An eyelash curler bends lashes round a fixed edge, against which a soft pad is pushed from below. This part is that edge. Datum: midway between the two frame posts, level with the pad's crown beside them; z up the posts, the eye at +x. Millimetres.

- Posts: 2.3 diameter, at y = ±16, ending at z = 6.3. The part must hold on to them and tie them together.
- Pad: 2.7 wide, centred on an arc of 18 radius through both post axes, bowing toward -x. From x = -1.8 its crown climbs at 19° toward the middle.
- The edge must meet the pad over at least 28 of arc.
- Lids have an arc of 17 to 23 radius.
- Load: 44 N upward, spread along the edge.
- The edge must not cut lashes. Tears, make-up, alcohol.
- Yearly need: 500,000.

A band of strip on edge is thin where lashes bend and deep in the direction of the load. It is S355, 0.8 mm thick, blanked and then arched and curled on a multi-slide, which suits 500,000 a year. It is nickel-chrome plated after welding.

The arc has a radius of 18.2 mm at mid-thickness, which keeps the edge over the pad and lies near the tight end of the lids. It runs 50° to each side, or 32 mm along the curve.

At each end the strip crooks in and curls 260° round the post, with a 2.3 mm bore. These sleeves are 6.3 mm high, flush with the post tips, and are spot welded there.

The lower edge climbs at 19° with the pad. The top climbs faster, at 27°, so the band is about 8.3 mm high in the middle. As a straight beam it sees 44 × 32 / 8 = 176 N·mm, or 19 MPa there; twist comes on top.

Tumbling rounds both corners of the lash edge to 0.2 mm.

The model, in FreeCAD:

```python
"""Upper plate. Here z = 0 is 4.2 mm below the brief's datum, which lies at PAD_Z; x and y are the same."""

from math import acos, asin, atan2, copysign, cos, degrees, hypot, radians, sin, sqrt, tan
import FreeCAD as App
import Part
from FreeCAD import Vector

WIRE_D = 2.3
SPAN = 32
SLANT = 19
SLANT_X = -1.8
JAW_T = 0.5
PAD_H = 3.5
PLATE_R, SLEEVE_H, TOP_SLANT = 18.2, 6.3, 27
LASH_R = 0.2  # tumbled round, so that the edge bends lashes and doesn't cut them
SHOULDER_X, SHOULDER_L, SHOULDER_H, SHOULDER_R = -2.2, 0.7, 1.3, 2
PLATE_T, PLATE_FLAT, CURL = 0.8, 0.85, 260  # each end is crooked in and curled round its post
PAD_Z = JAW_T + PAD_H / cos(radians(SLANT))


def plate_bends():
    """Mid-thickness radius and angle of half the arc, the crook and the curl, so that the curl centres on the post."""
    crook, curl = 1.5 * PLATE_T, (WIRE_D + PLATE_T) / 2
    near, far = hypot(PLATE_R - crook, PLATE_FLAT), hypot(crook + curl, PLATE_FLAT)
    near_skew, far_skew = atan2(PLATE_FLAT, PLATE_R - crook), atan2(PLATE_FLAT, crook + curl)
    arc = asin(SPAN / 2 / PLATE_R) - acos((near**2 + PLATE_R**2 - far**2) / (2 * near * PLATE_R)) - near_skew
    turn = acos((PLATE_R**2 - near**2 - far**2) / (2 * near * far)) + near_skew - far_skew
    return [(PLATE_R, degrees(arc)), (crook, degrees(turn)), (curl, -CURL)]


def plate_edges():
    """The lash edge and the top edge from the side, as x and z from the sleeves to past the middle."""
    top, run = PAD_Z + SLEEVE_H, SPAN / 2
    x, z = SHOULDER_X - SHOULDER_L, top + SHOULDER_H
    return ([(WIRE_D, PAD_Z), (SLANT_X, PAD_Z), (SLANT_X - run, PAD_Z + run * tan(radians(SLANT)))],
            [(WIRE_D, top), (SHOULDER_X, top), (x, z), (x - run, z + run * tan(radians(TOP_SLANT)))])


def plate_side(shift):
    """One side of the bent plate in plan, so far out from its mid-thickness, from end to end."""
    (radius, angle), *bends = plate_bends()
    x, y, heading = sqrt(radius**2 - SPAN**2 / 4), 0, radians(90 - angle)
    middle = Vector(x - radius - shift, 0, 0)

    def point(run=0):
        return Vector(x - (radius + shift) * sin(heading) + run * cos(heading),
                      y + (radius + shift) * cos(heading) + run * sin(heading), 0)

    half = [point()]
    for bend, angle in bends:
        bend = copysign(bend, angle)
        x += (bend - radius) * sin(heading) + PLATE_FLAT * cos(heading)
        y += (radius - bend) * cos(heading) + PLATE_FLAT * sin(heading)
        radius = bend
        half.append(point())
        for _ in range(2):
            heading -= radians(angle) / 2
            half.append(point())
    half.append(point(PLATE_FLAT))

    # flats and arcs take turns
    points = [Vector(p.x, -p.y, 0) for p in reversed(half)] + [middle] + half
    side = []
    for i in range(1, len(points) - 1, 3):
        side.append(Part.LineSegment(points[i - 1], points[i]).toShape())
        side.append(Part.Arc(points[i], points[i + 1], points[i + 2]).toShape())
    side.append(Part.LineSegment(points[-2], points[-1]).toShape())
    return Part.Wire(side)


lash, top = plate_edges()
outer, inner = plate_side(PLATE_T / 2), plate_side(-PLATE_T / 2)
outer_ends, inner_ends = outer.OrderedVertexes, inner.OrderedVertexes
outline = Part.Wire([
    *outer.Edges,
    Part.makeLine(outer_ends[-1].Point, inner_ends[-1].Point),
    *reversed(inner.Edges),
    Part.makeLine(inner_ends[0].Point, outer_ends[0].Point),
])
profile = [Vector(x, -SPAN, z) for x, z in top + lash[::-1]]
band = Part.Face(Part.makePolygon(profile + profile[:1])).extrude(Vector(0, 2 * SPAN, 0))
shoulder = Vector(top[2][0], 0, top[2][1])
band = band.makeFillet(SHOULDER_R, [min(band.Edges, key=lambda edge: (edge.CenterOfMass - shoulder).Length)])
strip = Part.Face(outline).extrude(Vector(0, 0, SPAN)).common(band)

# the edges are square to the outer skin, so the plate is thickened from there
level = Vector(0, 0, PAD_Z + SLEEVE_H / 2)
outer, inner = outer.translated(level), inner.translated(level)
skin = [face for face in strip.Faces if face.distToShape(outer)[0] < 0.01 < face.distToShape(inner)[0]]
skin_edges = [edge for face in skin for edge in face.Edges]
faces = []
for face in skin:
    back = face.makeOffsetShape(-PLATE_T, 1e-5).Faces[0]
    faces += [face, back]
    for edge in face.Edges:
        if sum(edge.isSame(other) for other in skin_edges) > 1:
            continue  # joins two faces of the skin
        middle = edge.valueAt((edge.FirstParameter + edge.LastParameter) / 2)
        across = Part.Vertex(back.Surface.value(*face.Surface.parameter(middle)))
        back_edge = min(back.Edges, key=lambda other: other.distToShape(across)[0])
        wall = Part.makeRuledSurface(edge, back_edge).Faces[0]
        if wall.OuterWire.findPlane():
            wall = Part.Face(wall.OuterWire)
        faces.append(wall)
shell = Part.makeCompound(faces)
shell.sewShape()
plate = Part.makeSolid(shell.Shells[0]).removeSplitter()
long_edges = [edge for edge in plate.Edges if edge.Length > SPAN / 2]
plate = plate.makeFillet(LASH_R, sorted(long_edges, key=lambda edge: edge.CenterOfMass.z)[:2])

result = plate
Part.show(result)
```
